The nose of a robot needs closing round its charging pad. Put your datum on the pad's axis, 2 mm behind the outside of the nose.

The pad is 160 mm across and flush with the outside. It is fixed to the chassis, while your piece belongs to the shell and slides 3 mm along the axis over the pad. The body's side walls, 2 mm thick, end 110 mm to either side. The deck's underside is 96 mm up, and the body's lower edge 93 mm down. A 250 x 166 mm trim panel with a 150 mm opening is stuck over the outside, across the walls too, and carries your piece.

The pad's field alternates at about 200 kHz and heats any metal within 15 mm of the rim. It's painted like the body, carries no load, and we make 25 a year.

Above and below the pad there are only 16 and 13 mm to the edges of the body, so the strips there lie where metal would heat. A wall in one piece round the pad has to be plastic. ABS takes paint well and bonds to the trim panel.

At 2 mm it lies flush with the side walls, so the panel sits flat across the joint. It is 219.6 mm wide, which leaves 0.2 mm to each wall, and 189 mm high.

The hole is 162 mm. The 1 mm gap all round lets the shell slide over the fixed pad, and the panel's 150 mm opening hides it. What remains is 15 mm of wall above the hole and 12 mm below, which is enough for a piece that carries no load.

It is a flat blank with one hole, milled from 2 mm sheet; a mould would cost far more than 25 of them. Don't have it laser-cut: ABS melts at the edge and gives off hydrogen cyanide.

The model, in CadQuery:

```python
"""Front wall. Origin on the pad's axis, at the wall's inner face, 2 mm behind the outside of the nose; z points outward, y up."""

import cadquery as cq

THIN = 2
THICK = 3
BODY_LOW = 38
BODY_TOP = 230
WALL_TOP = BODY_TOP - THICK
NOSE_W = 220  # plastic front wall: keeps aluminium 15 mm and more from the pad's rim
PAD_D = 160
PAD_Z = 131

wall = (
    cq.Workplane("XY")
    .center(0, (BODY_LOW + WALL_TOP) / 2 - PAD_Z)
    .rect(NOSE_W - 0.4, WALL_TOP - BODY_LOW)
    .extrude(THIN)
    .cut(cq.Workplane("XY").circle(PAD_D / 2 + 1).extrude(THIN))
)

result = wall
```
